A dry toothed belt runs along the side of a robot's wrist. Keep dust and fingers out of it. The datum is the front pulley's axis, on the housing's flat side.

1. The housing's side is 104 mm high. It starts 315 mm behind the axis, narrows from 135 to 100 mm behind, and ends in a 43 mm radius about the axis.
2. M5 threads lie 299, 216 and 135 mm behind, at ±41 up. There are none further forward, where the drive fills the housing.
3. Two pulleys, 33 mm across their rims, stand 3.5 mm proud of the side. One is on the axis. The other is 165 mm behind and shifts ±1.5 mm to tension the belt.
4. The wrist reaches into tight workpieces, so every millimetre of width matters and corners must not catch.
5. No bearing or grease to hold. Spatter and knocks. 500 a year.

The front 178 mm hangs beyond the last screws, so the cover has to be stiff in itself. Thin sheet would gape there. I mill it from 7 mm of 6061 aluminium.

A pocket 4.8 mm deep and 42 mm wide clears the belt. It leaves 1.3 mm over the pulleys, 3 mm beyond the rear one at the end of its travel, and a 2.2 mm skin. Beside it, two full-thickness rails about 22 mm wide carry the nose. A 10 N pull there lifts it by 10 x 178³ / (3 x 69,000 x 1,258) = 0.2 mm.

The screw heads sink into 4.5 mm counterbores, with 2.5 mm of metal under them, so they hardly add to the width. The outer edge is rounded by 4 mm to slide past workpieces. The outline follows the housing but starts 3 mm short of its rear end.

CAD program (build123d, mm):

```python
"""Wrist gear cover. A dust cover over the belt: it carries no bearing and holds no grease.

The origin is on the front pulley's axis, 66 mm inside the housing: its flat side is at Y = -66, and the cover's outside looks toward -Y. X points forward, Z up.
"""

from math import radians, tan
from typing import NamedTuple
from build123d import *

X, Y, Z = Vector(1, 0, 0), Vector(0, 1, 0), Vector(0, 0, 1)
FOREARM_LENGTH = 575
STOCK = 3
ZERO_SLOT = (3, 2)  # wide, deep: at an axis's zero a 3 mm gauge blade enters the slots on both sides of the joint
PITCH = {3: 0.5, 4: 0.7, 5: 0.8, 6: 1, 8: 1.25, 10: 1.5, 16: 2}
CLEARANCE = {3: 3.4, 4: 4.5, 5: 5.5, 6: 6.6, 8: 9, 10: 11, 16: 18}
DRILL_POINT = 140


class Holes(NamedTuple):
    """Drilled holes that start at points on a face whose normal is out."""
    name: str
    points: list
    out: Vector
    d: float
    depth: float
    kind: str = "plain"  # plain, tapped or reamed
    through: bool = False
    sink: tuple = ()  # counterbore or spot face: diameter, height above the points

    @property
    def drill(self):
        """Diameter and full-size depth of the drilled hole."""
        if self.kind == "tapped":
            return self.d - PITCH[self.d], self.depth + 2 * PITCH[self.d]
        return (round(self.d - 0.2, 1), self.depth + 0.8) if self.kind == "reamed" else (self.d, self.depth)


class Bore(NamedTuple):
    """A round seat below a point on a face. cast: the hole that is there before; proud: stock above the face."""
    name: str
    at: Vector
    out: Vector
    d: float
    depth: float
    cast: float = 0
    lead: float = 0.5
    proud: float = 0
    through: bool = False


class Land(NamedTuple):
    """A machined face about a point: a rectangle (size along the next two axes) or, if round, a ring (outside, inside)."""
    name: str
    at: Vector
    out: Vector
    size: tuple
    stock: float = STOCK
    round: bool = False
    corner: float = 25


class Slot(NamedTuple):
    """A zero slot that runs from a point on a face."""
    name: str
    at: Vector
    out: Vector
    run: Vector


def face_plane(at, out):
    """The plane of a face that looks along a main axis; its X is the next axis."""
    out = Vector(out)
    return Plane(Vector(at), x_dir=Y if abs(out.X) > 0.9 else (Z - out * out.Z) if abs(out.Y) > 0.9 else X, z_dir=out)


def clearance_holes(name, points, out, screw, grip, sink=()):
    return Holes(name, points, out, CLEARANCE[screw], grip, through=True, sink=sink)


ELBOW_FRONT = 98
FOREARM_END = 162
WRIST_START = ELBOW_FRONT + FOREARM_END - FOREARM_LENGTH
WRIST_HALF, WRIST_NOSE_R, WRIST_TAPER, WRIST_SIDE, WRIST_COVER = 52, 43, (-135, -100), 66, 7
J5_MOTOR_FACE = -35
BELT_PITCH = 3
BELT_LENGTH = 420
PULLEY_TEETH = 30
J5_MOTOR_AT = Vector((PULLEY_TEETH * BELT_PITCH - BELT_LENGTH) / 2, J5_MOTOR_FACE, 0)
WRIST_COVER_SPOTS = [(x, z) for x in (-299, -216, -135) for z in (-41, 41)]


def cover_screws(side):
    return clearance_holes("cover screws", [(x, side * (WRIST_SIDE + 2.5), z) for x, z in WRIST_COVER_SPOTS], Y * side, 5, 2.5, (10, WRIST_COVER - 2.5))


GEAR_COVER_CUTS, CABLE_COVER_CUTS = (
    [holes, holes._replace(name="rear cover screws", points=holes.points[:2], depth=0, sink=(13, holes.sink[1]))] for holes in map(cover_screws, (-1, 1)))
WRIST_COVER_EDGE, BELT_POCKET_HALF, BELT_POCKET_DEPTH = 4, 21, 4.8


def outline(corners):
    """A polygon from (x, y) or (x, y, corner radius)."""
    points = [c[:2] for c in corners]
    if sum(a[0] * b[1] - a[1] * b[0] for a, b in zip(points, points[1:] + points[:1])) < 0:
        points.reverse()
    with BuildSketch() as sketch:
        Polygon(*points, align=None)
        for x, y, *radius in corners:
            if radius:
                fillet(sketch.vertices().sort_by_distance((x, y, 0))[0], radius[0])
    return sketch.sketch


def panel(x0, x1, y0, y1, *radius):
    return outline([(x0, y0, *radius), (x1, y0, *radius), (x1, y1, *radius), (x0, y1, *radius)])


def oblong(between, wide):
    with BuildSketch() as sketch:
        SlotCenterToCenter(between, wide)
    return sketch.sketch


def side_plane(y):
    """Sketches on it are drawn in X and Z; it looks toward -Y."""
    return Plane.XZ.offset(-y)


def prism(plane, sketch, length, edge=0):
    """A straight extrusion, with the edges of both ends rounded."""
    with BuildPart() as part:
        extrude(plane * sketch, length, dir=plane.z_dir)
        if edge:
            fillet(part.faces().filter_by(plane).edges(), edge)
    return part.part


def revolved(profile, plane=Plane.XY):
    """A profile of (radius, height) turned about the plane's normal."""
    with BuildPart() as part:
        revolve(Plane.XZ * outline(profile), Axis.Z)
    return plane * part.part


def cutters(cut):
    """What one machined feature takes away."""
    if isinstance(cut, Land):
        plane, (a, b) = face_plane(cut.at, cut.out), cut.size
        if cut.round:
            return [revolved([(b / 2, 0), (a / 2, 0), (a / 2, cut.stock + 1), (b / 2, cut.stock + 1)], plane)]
        return [prism(plane, panel(-a / 2, a / 2, -b / 2, b / 2, cut.corner), cut.stock + 1)]
    if isinstance(cut, Slot):
        wide, deep = ZERO_SLOT
        plane = Plane(cut.at + cut.run / 2 - cut.out * deep, x_dir=cut.run, z_dir=cut.out)
        return [prism(plane, oblong(cut.run.length, wide), deep + 1)]
    if isinstance(cut, Bore):
        r = cut.d / 2
        mouth = [(r, -cut.lead), (r + cut.lead + cut.proud, cut.proud)] if cut.lead else [(r, cut.proud)]
        return [revolved([(0, -cut.depth), (r, -cut.depth), *mouth, (0, cut.proud)], face_plane(cut.at, cut.out))]
    r, (drill, drilled) = cut.d / 2, cut.drill
    if cut.through:
        profile = [(0, -cut.depth), (r, -cut.depth), (r, 0)] if cut.depth else [(0, 0)]
    else:
        step = [(drill / 2, -cut.depth), (r, -cut.depth)] if drill < cut.d else []
        profile = [(0, -drilled - drill / 2 / tan(radians(DRILL_POINT / 2))), (drill / 2, -drilled), *step, (r, 0)]
    profile += [(cut.sink[0] / 2, 0), (cut.sink[0] / 2, cut.sink[1] + 1), (0, cut.sink[1] + 1)] if cut.sink else [(0, 0)]
    hole = revolved(profile)
    return [face_plane(p, cut.out) * hole for p in cut.points]


def machine(cuts):
    """Cuts faces, seats and holes into the piece that is being built."""
    if cuts:
        add([solid for cut in cuts for solid in cutters(cut)], mode=Mode.SUBTRACT)


def wrist_outline(start, grow=0):
    half, nose, (wide, narrow) = WRIST_HALF + grow, WRIST_NOSE_R + grow, WRIST_TAPER
    with BuildSketch() as sketch:
        with BuildLine():
            Polyline((0, nose), (narrow, nose), (wide, half), (start, half), (start, -half), (wide, -half), (narrow, -nose), (0, -nose))
            ThreePointArc((0, -nose), (nose, 0), (0, nose))
        make_face()
        fillet(sketch.vertices().filter_by_position(Axis.X, wide - 1, narrow + 1), 40)
        fillet(sketch.vertices().group_by(Axis.X)[0], 2.5 if grow else 6)
    return sketch.sketch


def wrist_cover(side, cuts):
    with BuildPart() as cover:
        extrude(side_plane(side * WRIST_SIDE) * wrist_outline(WRIST_START + 3), WRIST_COVER, dir=Y * side)
        fillet(cover.faces().sort_by(Axis((0, 0, 0), Y * side))[-1].edges(), WRIST_COVER_EDGE)
        machine(cuts)
    return cover.part


def belt_pocket():
    return side_plane(-WRIST_SIDE) * panel(J5_MOTOR_AT.X - BELT_POCKET_HALF, BELT_POCKET_HALF, -BELT_POCKET_HALF, BELT_POCKET_HALF, 15)


with BuildPart() as cover:
    add(wrist_cover(-1, GEAR_COVER_CUTS))
    extrude(belt_pocket(), BELT_POCKET_DEPTH, dir=-Y, mode=Mode.SUBTRACT)

result = cover.part
```
